Needed: the large gear of a hypoid pair in a car's front axle, 20,000 a year. It carries 946 N m lasting and 2,208 N m when the wheels skid, in both directions, running in gear oil at up to 130 °C.

Take its back face and the axle as datums. The pinion has 13 teeth and must turn 3.15 times as fast. Its axis is square to the axle, 14 mm beside it and 45 mm in front of the back face; its teeth lie 58 to 82 mm from the axle, with tip radii growing from 25.5 to 33.4 mm.

The back sits on the differential case's flange, 146 mm across, around a pilot of 104.04 mm that is 8 mm long. The flange has sixteen 8.5 mm holes on a 124 mm circle for M8 x 18 bolts, which clamp 10 mm of iron. The bolt bosses of housing and cover leave a round room of 178 mm. We have no machine to generate or lap bevel gears.

Forty-one teeth on the pinion's 13 give 3.154. At 170 mm outside the ring leaves 4 mm all round in its room.

The gaps are curved as a face cutter of 45 mm radius would leave them, with a 30 degree spiral and flanks of 22 and 18 degrees. That shape can be milled without a generator, and more than one tooth at a time carries the load. The teeth run from 60 to 83.5 mm radius, open at both ends for the cutter.

16MnCr5 is forged, turned, milled and tapped. Its teeth are carburised, back and bore ground, and the whole superfinished and phosphated.

The 104 mm bore is 0.04 mm tight on the pilot, so the ring is warmed to go on and then runs true. Sixteen M8 holes are threaded 10 mm deep; the bolts enter 8 mm. Drilling stops at 12 mm plus the drill's point, to keep a tough core under the tooth roots.

The model, in FreeCAD:

```python
"""Ring gear."""

from math import cos, radians, sin, tan
import FreeCAD as App
import Part
from FreeCAD import Vector

DROP = 45
RING_TEETH = 41
MEAN_R, MEAN_Z, MEAN_ANGLE, CONE, SPIRAL = 71.5, 25.8, -10, 18.5, 30
CUTTER_R = 45
GAP_W = 5.5
ROOT_DEEP = 3.6
PRESSURE = {1: 22, -1: 18}
RING_R, RING_BORE, RING_T, RING_WEB = 85, 104, 24, 17
RING_BOLT_R, RING_BOLTS, RING_HOLE = 62, 16, [(8, 10), (6.8, 12)]  # the holes leave a tough core under the teeth's roots
RING = [(RING_BORE / 2, -1), (RING_BORE / 2 + 1, 0), (RING_R - 1, 0), (RING_R, -1), (RING_R, -11), (83.5, -16.7), (60, -RING_T),
        (57.5, -RING_WEB), (RING_BORE / 2, -RING_WEB)]


def polar(r, angle):
    return r * cos(radians(angle)), r * sin(radians(angle))


def turned(points):
    """Revolves (radius, height) points about the z axis."""
    outline = Part.makePolygon([Vector(r, 0, z) for r, z in [*points, points[0]]])
    return Part.Face(outline).revolve(Vector(0, 0, 0), Vector(0, 0, 1), 360)


def drill(steps):
    """A stepped hole of (diameter, depth) down from the origin, ending in a drill's point."""
    points = [(0, 0)]
    for d, depth in steps:
        points += [(d / 2, points[-1][1]), (d / 2, -depth)]
    return turned([*points, (0, -depth - d / 2 * tan(radians(20)))])


def cutter_place():
    """The face cutter's centre, its spoke to the gap's mean point and its axis, seen from the crossing of the axes; the axis points into the ring."""
    mean = Vector(*polar(MEAN_R, MEAN_ANGLE), MEAN_Z)
    outward = Vector(*polar(cos(radians(CONE)), MEAN_ANGLE), sin(radians(CONE)))
    across = Vector(*polar(1, MEAN_ANGLE + 90), 0)
    spoke = outward * sin(radians(SPIRAL)) + across * cos(radians(SPIRAL))
    return mean - spoke * CUTTER_R, spoke, outward.cross(across)


def blade(side, deep, width=GAP_W):
    """The radius of the cutter's outer (1) or inner (-1) edge, deep under the pitch cone."""
    return CUTTER_R + side * (width / 2 - deep * tan(radians(PRESSURE[side])))


center, spoke, axis = cutter_place()
inner, outer = blade(-1, ROOT_DEEP), blade(1, ROOT_DEEP)
# the root's arc is tangent to the inner edge
root_mid = ((inner + outer) / 2, ROOT_DEEP + (outer - inner) / 2 * tan(radians((90 - PRESSURE[-1]) / 2)))
profile = [(outer, ROOT_DEEP), (blade(1, -3), -3), (blade(-1, -3), -3), (inner, ROOT_DEEP), root_mid]
points = [center + spoke * r + axis * deep for r, deep in profile]
flanks = Part.makePolygon(points[:4])
root = Part.Arc(points[3], points[4], points[0]).toShape()
gap = Part.Face(Part.Wire(flanks.Edges + [root])).revolve(center, axis, 58)
gap = gap.rotated(center, axis, -30).translated(Vector(0, 0, -DROP))
gaps = [gap.rotated(Vector(0, 0, 0), Vector(0, 0, 1), i * 360 / RING_TEETH) for i in range(RING_TEETH)]
ring = turned(RING).cut(gaps)

hole = drill(RING_HOLE)
holes = [hole.translated(Vector(*polar(RING_BOLT_R, i * 360 / RING_BOLTS), 0)) for i in range(RING_BOLTS)]

result = ring.cut(holes)
Part.show(result)
```
